- Holds the stepper motor of a lead-screw drive upright on a flat base. Each instrument has two such drives, one for the chip stage and one for the scanner: 200 brackets a year.
- Datum, in mm: the screw axis, which is horizontal.
- Base: 33 below the axis, 6 thick in one drive and 12 in the other. M4 screws come up through it, 12 either side of the axis.
- Motor: 42 square, boss 22 across and 2 high, four M3 threads 4.5 deep on a 31 square. The 8 mm screw leaves through the boss.
- Driven plate: 14 to 20 below the axis. At the end of its overrun it runs flat against the bracket's face, which is the hard stop.
- Room: 24 to one side of the axis, since the scanner passes there.
- Thrust along the axis: 20 N in work, 300 N if the drive jams.

One bracket should fit both drives, since motor, axis height and foot screws are the same. I mill it from aluminium 6061-T6 as a plain upright, 42 mm wide like the motor, and anodise it.

A jam and the foot threads decide the thickness. 300 N at 33 mm height tilts the bracket about the edge of its foot. At 10 mm thickness the screws stand 5 mm from that edge, so each takes 300 × 33 / 5 / 2 = 990 N, which an M4 screw holds. At 6 mm it would be 1650 N, and only 1 mm of metal would remain on each side of the threads.

The face towards the driven plate is the stop, so nothing may stand out of it. The motor screws therefore sit in counterbores 4 mm deep, with heads 3 mm high. The 6 mm left under the heads lets an M3 x 10 screw enter the motor by 4 mm, short of the thread's end.

A 22.5 mm hole takes the motor's boss with 0.25 mm of play all round. The foot threads are M4, 10 mm deep.

The part in CadQuery (millimetres):

```python
"""Motor bracket. The screw axis is z, from the motor's face at z = 0 towards the driven plate; y points up from the base."""

import cadquery as cq

AXIS_H = 33
BRACKET_T = 10
BLOCK_FEET = (-12, 12)
NEMA17 = (42, 40, 31)
PITCH = {4: 0.7}


def tapped(places, d, depth):
    """Blind threads, drilled three pitches deeper."""
    return places.cboreHole(round(d - PITCH[d], 1), d, depth, depth + 3 * PITCH[d])


def upright(width, below, above, thickness):
    piece = (
        cq.Workplane("XY")
        .center(0, (above - below) / 2)
        .rect(width, below + above)
        .extrude(thickness)
        .edges("|Z")
        .edges(">Y")
        .fillet(4)
    )
    feet = (
        piece.faces("<Y")
        .workplane(centerOption="CenterOfBoundBox")
        .pushPoints([(x, 0) for x in BLOCK_FEET])
    )
    return tapped(feet, 4, 10)


bracket = (
    upright(NEMA17[0], AXIS_H, NEMA17[0] / 2, BRACKET_T)
    .faces(">Z")
    .workplane(origin=(0, 0, 0))
    .hole(22.5)  # NEMA 17
    .faces(">Z")
    .workplane(origin=(0, 0, 0))
    .rarray(NEMA17[2], NEMA17[2], 2, 2)
    .cboreHole(3.4, 6.5, 4)
)

result = bracket
```
